A six-axis arm stands on this plate, which closes the top of an isolator's frame. Datum: the arm's vertical axis at the plate's top face, x to the front.

- Frame: room from x = −327 to 527 and y = ±234. M6 threads at y = ±218 for x = −311, −200, −80, 40, 160, 275, 390 and 511, and at y = 0 and ±110 for x = −311 and 511. Countersunk M6 × 30 screws; nothing may stand proud.
- Arm's foot: three M12 bolts on a 220 mm circle, one at the front, reaching 19 mm below the top face.
- Two 6 mm dowels at (127, 0) and (−37, −103), 8 mm deep.
- Tipping moment up to 600 N m.
- Sprayed down and wiped by gloved hands.
- 1,200 a year.

The bolts reach 19 mm down, so a 20 mm plate gives them thread over their whole length and needs no inserts or nuts below. When the arm tips about two of its bolts, the third is 165 mm away and pulls 600 N m / 0.165 m = 3.6 kN. Over half the thread's cylinder, π × 12 × 19 / 2 = 358 mm², that is 10 MPa, which 6061-T6 bears easily.

The plate is milled from ground tooling plate, so the face under the arm is flat from the start. It measures 850 by 464 mm with 15 mm corners and stays inside the frame's room. The 22 edge holes are countersunk from above, which sinks the heads, and the 30 mm screws still enter the frame by 10 mm. The dowel holes are blind, so the pins can't drop through. The top edge is broken by 0.5 mm for the gloves, and the plate is anodised against the spray.

CAD program (build123d, mm):

```python
"""Table plate."""

import math
from collections import namedtuple
from build123d import *

Holes = namedtuple("Holes", "at spots kind d depth through", defaults=[False])


def polar(r, angle):
    return r * math.cos(math.radians(angle)), r * math.sin(math.radians(angle))


def circle_of(pcd, count, start=0):
    return [polar(pcd / 2, start + 360 * k / count) for k in range(count)]


def both_y(spots):
    return [(x, side * y) for x, y in spots for side in (1, -1)]


def level(z, way=1):
    """The plane at height z that looks up (1) or down (-1)."""
    return Plane((0, 0, z), x_dir=(1, 0, 0), z_dir=(0, 0, way))


PITCH = {2.5: 0.45, 3: 0.5, 4: 0.7, 5: 0.8, 6: 1, 8: 1.25, 12: 1.75}
TAP_DRILL = {2.5: 2.05, 3: 2.5, 4: 3.3, 5: 4.2, 6: 5, 8: 6.8, 12: 10.2}
CLEAR = {3: 3.4, 4: 4.5, 5: 5.5, 6: 6.6, 8: 9, 12: 13.5}
EDGE_BREAK = 0.5
TABLE_REAR, TABLE_W, TABLE_R = -325, 464, 15
TABLE_FRONT = 525
TABLE_T = 20
FOOT_SPOTS, FOOT_PIN_SPOTS = circle_of(220, 3), [(127, 0), (-37, -103)]
TABLE_SPOTS = both_y([(x, 218) for x in (-311, -200, -80, 40, 160, 275, 390, 511)] + [(x, 110) for x in (-311, 511)]) + [(-311, 0), (511, 0)]
TABLE_HOLES = [Holes(level(0), TABLE_SPOTS, "sink", 6, TABLE_T, True), Holes(level(0), FOOT_SPOTS, "tap", 12, TABLE_T, True),
               Holes(level(0), FOOT_PIN_SPOTS, "ream", 6, 8)]


def rounded(corners):
    """A polygon through (x, y) or (x, y, corner radius)."""
    points = [Vector(c[0], c[1]) for c in corners]
    with BuildSketch() as sketch:
        turning = sum(a.cross(b).Z for a, b in zip(points, points[1:] + points[:1]))
        Polygon(*(points if turning > 0 else points[::-1]), align=None)
        for point, corner in zip(points, corners):
            if len(corner) > 2 and corner[2]:
                fillet(sketch.vertices().sort_by_distance(point)[0], corner[2])
    return sketch.sketch


def oblong(size, r, centre=(0, 0), grow=0):
    with BuildSketch() as sketch:
        with Locations(centre):
            RectangleRounded(size[0] + 2 * grow, size[1] + 2 * grow, r + grow)
    return sketch.sketch


def pad(sketch, low, high, at=Plane.XY, mode=Mode.ADD):
    """Extrudes a sketch between two heights over a plane."""
    extrude(at.offset(low) * sketch, amount=high - low, dir=at.z_dir, mode=mode)


def spin(profile, at=Plane.XY, mode=Mode.ADD):
    """Revolves corners (radius, height) about a plane's normal."""
    revolve(at * (Plane.XZ * rounded(profile)), Axis(at.origin, at.z_dir), mode=mode)


def pilot_of(holes):
    """Diameter and full depth of the drill that goes before a tap, reamer or countersink."""
    d, more = {"tap": lambda: (TAP_DRILL[holes.d], 2.5 * PITCH[holes.d]), "ream": lambda: (round(holes.d - 0.2, 1), 1),
               "sink": lambda: (CLEAR[holes.d], 0)}.get(holes.kind, lambda: (holes.d, 0))()
    return d, holes.depth + (0 if holes.through else more)


def drill(*groups):
    """Cuts groups of holes; blind ones end in the drill's point."""
    for holes in groups:
        (d, depth), r = pilot_of(holes), holes.d / 2
        if holes.kind == "sink":
            wall = [(2.24 * r, 0), (d / 2, d / 2 - 2.24 * r), (d / 2, -depth)]
        else:
            wall = [(r, 0), (r, -holes.depth)] + [(d / 2, -holes.depth), (d / 2, -depth)] * (depth > holes.depth)
        point = 0 if holes.through or holes.kind == "flat" else 0.3 * d
        with BuildPart(mode=Mode.PRIVATE) as tool:
            spin([(0, 0), *wall, (0, -depth - point)])
        add([place * tool.part for place in seats(holes)], mode=Mode.SUBTRACT)


def seats(holes, lift=0):
    """A place over each hole of a group."""
    return [holes.at.location * Pos(x, y, lift) for x, y in holes.spots]


with BuildPart() as plate:
    pad(oblong((TABLE_FRONT - TABLE_REAR, TABLE_W), TABLE_R, ((TABLE_FRONT + TABLE_REAR) / 2, 0)), -TABLE_T, 0)
    chamfer(plate.edges().group_by(Axis.Z)[-1], EDGE_BREAK)
    drill(*TABLE_HOLES)

result = plate.part
```
